Each large joint of a robot arm needs a body that holds its drive and carries the next link at a right angle. Distances are from the point where the two axes cross, in mm.

- Drive, from the output end: a reducer with a Ø142 rim that bears at 62, held by twelve M5 screws on a radius of 66. Behind it comes a Ø96 motor, whose heat must reach the outside.
- A Ø142 shaft seal, 6 wide, sits at the output mouth. The turning link begins at 90.
- Other end, at 77: a cover with a Ø125.8 spigot and three M4 screws on a radius of 68, one toward the side branch.
- Side branch, at 90: a Ø129.94 spigot, either 14 long and seated on its end, or 13 long with a shoulder that seats on the branch's mouth. It has ten radial M5 threads 7.5 in and, midway between two of them on the cover's side, a Ø6 dowel 5 in that stands out 4. A rubber band must cover the screws.
- Wires pass from drive to branch.
- Peak torque 445 Nm. 600 a year.

Two crossing tubes with shelves inside are slow to mill from solid, and 600 a year is enough for a pattern but not for a die. So the body is sand cast in A356 round a single core, with 4 mm walls, and milled from its three open ends. Only the branch's ten screw holes are drilled from the side, all round it.

Inside the output end, a shelf 14 mm thick takes the twelve reducer screws. The bore there is Ø142, for rim and seal alike.

A rib reaches inward to Ø96.6 round two thirds of the motor. The 0.3 mm left is filled with a heat-conducting paste, so the motor's heat goes straight to the skin. The rib is open toward the branch, where the wires leave.

The branch ends in a socket Ø130 and 14 mm deep, with a 5 mm floor and a large opening for the wires. A step outside, 1.5 mm deep, seats the band over the countersunk screws.

The cover's screw on the branch side would break into the branch, so a boss there keeps its hole blind.

CAD program (FreeCAD, mm):

```python
"""Large housing."""

import math

import FreeCAD as App
import Part
from FreeCAD import Vector

PITCH = {2.5: 0.45, 3: 0.5, 4: 0.7, 5: 0.8, 6: 1, 8: 1.25, 10: 1.5, 12: 1.5, 16: 1.5, 18: 1, 20: 1.5}  # M12 to M20: gland and sensor threads
CLEAR = {2.5: 2.9, 3: 3.4, 4: 4.5, 5: 5.5, 6: 6.6, 8: 9, 10: 11}
PILOT = 0.02  # off the radius of a centring spigot
SUNK = 0.3  # a countersunk head under a round face


class LARGE:
    """Base, shoulder and elbow."""
    r, face, rear = 75, 90, 77  # barrel; output plane and cap seam from the branch's axis
    branch_r, branch, blend = 73, 90, 2.5
    band, band_t = 14.5, 1.5
    cap_screw, cap_screw_r, cap_seat = (4, 20), 68, 10
    lip, lip_r = 16, 63
    wall, throat_r, rib = 4, 60, (1, 7)
    spigot_r, socket, ring_screw, ring_screws, ring_at, key, key_at = 65, 14, (5, 16), 10, 7.5, (6, 12), 5
    rim, bore_r = (-76, -62), 71
    rim_screw, rim_screws, rim_screw_r, shelf, shelf_r = (5, 25), 12, 66, -48, 57
    can_r = 48
    chamfer = 0.5


GAP = 1  # between a housing and the link that it turns
FILLER = 0.3
O = Vector(0, 0, 0)
X = Vector(1, 0, 0)
Y = Vector(0, 1, 0)
Z = Vector(0, 0, 1)
FLIP = App.Rotation(X, 180)


def seat_at(angle, r, z, rotation):
    """A seat at a radius and height, turned about the z axis."""
    return App.Placement(O, App.Rotation(Z, angle)) * App.Placement(Vector(r, 0, z), rotation)


def bolt_circle(r, count, z, start=0, flip=False):
    """Seats on a circle; each one's z points out of the hole."""
    return [seat_at(start + 360 * k / count, r, z, FLIP if flip else App.Rotation()) for k in range(count)]


def radial(r, count, z):
    return [seat_at(360 * (k + 0.5) / count, r, z, App.Rotation(Y, 90)) for k in range(count)]


def both(value):
    return (-value, value)


def half_section(*corners):
    """Half of a round piece, from corners (r, z); a third number is the fillet of a square corner."""
    points = [Vector(c[0], 0, c[1]) for c in corners]
    bends = []  # start, middle and end of each corner
    for i, corner in enumerate(corners):
        p = points[i]
        size = corner[2] if len(corner) == 3 else 0
        before = (points[i - 1] - p).normalize() * size
        after = (points[(i + 1) % len(points)] - p).normalize() * size
        bends.append((p + before, p + (before + after) * (1 - math.sqrt(0.5)), p + after))
    edges = []
    for i, corner in enumerate(corners):
        start, middle, end = bends[i]
        edges.append(Part.LineSegment(bends[i - 1][2], start).toShape())
        if len(corner) == 3:
            edges.append(Part.Arc(start, middle, end).toShape())
    return Part.Face(Part.Wire(edges))


def ring_section(inner, outer, z0, z1):
    return half_section((inner, z0), (outer, z0), (outer, z1), (inner, z1))


def turned(section):
    return section.revolve(O, Z, 360)


def placed(shape, placement):
    return shape.transformed(placement.toMatrix())


def drill(part, seats, d, depth):
    tool = Part.makeCylinder(d / 2, depth, Vector(0, 0, -depth))
    return part.cut([placed(tool, seat) for seat in seats])


def blind_tap(part, seats, d, depth):
    part = drill(part, seats, d, depth)
    return drill(part, seats, round(d - PITCH[d], 1), depth + 3 * PITCH[d])


def countersink(part, seats, d, depth, above=SUNK + 0.03):
    """For ISO 10642 heads that are level with the seats."""
    hole, rim = CLEAR[d] / 2, 1.12 * d + above
    tool = turned(half_section((0, above + 1), (rim, above + 1), (rim, above), (hole, above + hole - rim), (hole, -depth), (0, -depth)))
    return part.cut([placed(tool, seat) for seat in seats])


def block(x, y, z):
    """A box between pairs of coordinates."""
    return Part.makeBox(x[1] - x[0], y[1] - y[0], z[1] - z[0], Vector(x[0], y[0], z[0]))


def socket_seats(j):
    """The radial screws of a socket whose mouth is at z = 0 and faces +z."""
    return radial(j.branch_r - j.band_t - SUNK, j.ring_screws, -j.ring_at)


def slot_depth(j):
    return j.key_at + j.key[0] / 2 + 0.5


def cut_key_slot(part, j, mouth):
    slot = block((j.spigot_r - 1, j.branch_r + 1), both(j.key[0] / 2 + PILOT), (-slot_depth(j), 0))
    return part.cut(placed(slot, mouth))


def cut_socket(part, j, mouth):
    seat = j.branch_r - j.band_t
    bore = turned(half_section((0, -j.socket), (j.spigot_r, -j.socket), (j.spigot_r, -j.chamfer), (j.spigot_r + j.chamfer, 0), (0, 0)))
    part = part.cut(placed(bore, mouth))
    part = part.cut(placed(turned(ring_section(seat, j.branch_r + 4, -j.band, 0)), mouth))
    part = countersink(part, [mouth * s for s in socket_seats(j)], j.ring_screw[0], seat - j.spigot_r + 1)
    return cut_key_slot(part, j, mouth)


def branch_mouth(j):
    """Its z is the part's x, and its x is the part's z."""
    return App.Placement(Vector(j.branch, 0, 0), App.Rotation(Vector(1, 0, 1), 180))


def housing_skin(j):
    barrel = Part.makeCylinder(j.r, j.face - GAP + j.rear, Vector(0, 0, GAP - j.face)).rotated(O, Z, 180)
    branch = placed(Part.makeCylinder(j.branch_r, j.branch), App.Placement(O, App.Rotation(Vector(1, 1, 1), 120)))
    skin = barrel.fuse(branch)
    return skin.makeFillet(j.blend, [e for e in skin.Edges if not isinstance(e.Curve, (Part.Line, Part.Circle))])


def rib_sector(j, *corners):
    """Two thirds of a turn, open toward the branch."""
    return turned(half_section(*corners)).cut(block((j.can_r / 2, j.r), both(j.r), both(j.rear)))


def branch_room(r, length, floor):
    """A round room along x with a flat floor."""
    y = math.sqrt(r ** 2 - floor ** 2)
    start, end = Vector(0, y, floor), Vector(0, -y, floor)
    arc = Part.Arc(start, Vector(0, 0, r), end).toShape()
    chord = Part.LineSegment(end, start).toShape()
    return Part.Face(Part.Wire([arc, chord])).extrude(Vector(length, 0, 0))


def housing_room(j):
    """The inside of a housing. A rib takes the motor's heat from the can to the skin."""
    inner, lip, front, rear = j.r - j.wall, j.rear - j.lip, GAP - j.face, j.rear
    room = turned(half_section((0, front), (j.bore_r, front), (j.bore_r, j.rim[1]), (j.shelf_r, j.rim[1]), (j.shelf_r, j.shelf),
                               (inner, j.shelf, 3), (inner, lip, 3), (j.lip_r, lip), (j.lip_r, rear), (0, rear)))
    for r, length in ((j.branch_r - j.wall - 0.5, j.branch - j.socket - j.wall - 1), (j.throat_r, j.branch)):  # the branch, and the hole in its socket's floor
        room = room.fuse(branch_room(r, length, j.shelf + 4)).removeSplitter()
    (low, high), bore = j.rib, j.can_r + FILLER
    room = room.cut(rib_sector(j, (bore, low), (inner, low, 2), (inner, low - 3), (j.r, low - 3), (j.r, high + 3), (inner, high + 3), (inner, high, 2), (bore, high)))
    return room.cut(block((j.lip_r + 0.5, j.branch), both(1.5 * j.cap_screw[0]), (lip, j.rear)))  # a boss keeps the cap's screw over the branch blind


def make_housing(j):
    part = housing_skin(j).cut(housing_room(j))
    for r, z, way in ((j.bore_r, GAP - j.face, 1), (j.lip_r, j.rear, -1)):  # lead-ins for the seal and the cap
        part = part.cut(turned(half_section((r - 1, z), (r + j.chamfer, z), (r, z + way * j.chamfer), (r - 1, z + way * j.chamfer))))
    part = cut_socket(part, j, branch_mouth(j))
    part = drill(part, rim_seats(j, j.rim[1]), j.rim_screw[0], j.shelf - j.rim[1] + 2)
    part = blind_tap(part, bolt_circle(j.cap_screw_r, 3, j.rear), j.cap_screw[0], j.cap_screw[1] - j.cap_seat + 1)
    return part.removeSplitter()


def rim_seats(j, z):
    return bolt_circle(j.rim_screw_r, j.rim_screws, z, 180 / j.rim_screws, flip=True)


result = make_housing(LARGE)
Part.show(result)
```
